A rectangular arm tube, 76.2 mm wide with 12.7 mm corner radii, passes between two mast plates whose faces are 76.6 mm apart. The clamping bolts must miss the tube, so a lug above it and another below carry them. Design the lug, 400 a year.

- It is fixed to the tube's flat top or bottom.
- Two M12 bolts cross it from plate to plate, 100 mm apart along the arm and 17.5 mm from the tube's face. Each clamps with 59 kN.
- The plates are 142 mm wide, centred on the bolts.
- The joint holds by friction on the plates; the tube's thin sides must not be squeezed.
- Both lugs together pass 3.2 kN m of twist from the tube to the plates.

The lug is a solid block, sawn from 31.75 mm flat bar in S235 and drilled. A solid piece takes the bolts' squeeze without collapsing: 118 kN on about 3970 mm² of end face is 30 MPa.

Its length across the arm is 76.6 mm, the full gap and 0.4 mm more than the tube. The plates therefore close on the lugs and leave the tube's sides alone, but only if the tube is narrower than the lugs' 76.6 mm. Such tube is rolled to within about 1%: one that is 0.76 mm over size is 0.36 mm wider than the lugs, and would be squeezed. So the tube is measured where the plates cover it, and if it is wider than 76.2 mm, its sides are ground down to that before the lugs are welded on. The end faces are blasted and kept free of paint for grip.

Along the arm it is 133.35 mm, which fits within the plates and gives long welds. Its edges overhang the tube's rounded corners, and that leaves a natural groove for a flare weld on each side. With a 6 mm throat and 63.5 mm between the two sides' welds, the twist loads them to 3.2 kN m / 63.5 mm / (2 × 133 × 6 mm²) = 32 MPa.

The two 13 mm holes keep 7.75 mm of steel outside them.

The part in build123d (millimetres):

```python
"""Arm lug."""

from build123d import *

CLEAR = {2: 2.4, 3: 3.4, 4: 4.5, 5: 5.5, 6: 6.6, 8: 9, 10: 11, 12: 13, 16: 18}  # ISO 273
MAST_GAP = 76.6
MAST_ROWS = (101, 201)
CLAMP_BOLT = 12
LUG_W, LUG_H, LUG_EYE = 133.35, 31.75, 17.5
LUG_Y = sum(MAST_ROWS) / 2
LUG_EYES = [(y - LUG_Y, LUG_EYE) for y in MAST_ROWS]

with BuildPart() as lug:
    Box(LUG_W, LUG_H, MAST_GAP, align=(Align.CENTER, Align.MIN, Align.CENTER))
    with Locations(*LUG_EYES):
        Hole(CLEAR[CLAMP_BOLT] / 2)

result = lug.part
```
